Three ball castors under an indoor hobby robot's foot need a common plate, one a year. With the middle of the foot as datum, their M10 stems, 20 mm long above 43 mm wide necks, stand at 74 mm behind and at 74 mm ahead, 38 mm to either side; the plate hangs on four M8 studs at ±28 mm along and ±24.2 mm across, clamped against 14 mm spacers that leave 24 mm of height above it for the castors' nuts. A rare knock at a threshold loads the foot with 2500 N, half of it on the rear castor.

The rear castor bends the plate most: 1250 N at 46 mm from the nearest studs is 57.5 N m. Across the full width, less two stud holes, a 6 mm plate 118 mm wide has 100 × 6² / 6 = 600 mm³, so it sees about 96 MPa. Aluminium 6061-T6 yields at well over twice that, so the plate needs no ribs or folds.

It is therefore a flat laser-cut blank, deburred and painted black. It is 196 × 118 mm, which leaves 24 mm from each stem to the plate's end and 21 mm from the front stems to its sides, about the radius of the castors' necks.

Stud holes are 9 mm and stem holes 11 mm, so everything drops in without fitting. With 6 mm of plate the stems stand 14 mm above it, enough for a lock nut within the 24 mm.

The model, in OpenSCAD:

```openscad
// Caster plate.

$fn = 96;

clear_8 = 9;
clear_10 = 11;
core_t = 22;
bush_wall = 1;
fork_y = core_t / 2 + bush_wall + 0.2;
fork_t = 24;
foot_plate_t = 6;
caster_plate = [196, 118];
corner_r = 2;
stud_x = 28;
foot_bolt_y = fork_y + fork_t / 2;
casters = [[-74, 0], [74, -38], [74, 38]];

linear_extrude(foot_plate_t)
    difference() {
        offset(r = corner_r)
            square([caster_plate.x - 2 * corner_r, caster_plate.y - 2 * corner_r], center = true);
        for (x = [-stud_x, stud_x], y = [-foot_bolt_y, foot_bolt_y])
            translate([x, y])
                circle(d = clear_8);
        for (p = casters)
            translate(p)
                circle(d = clear_10);
    }
```
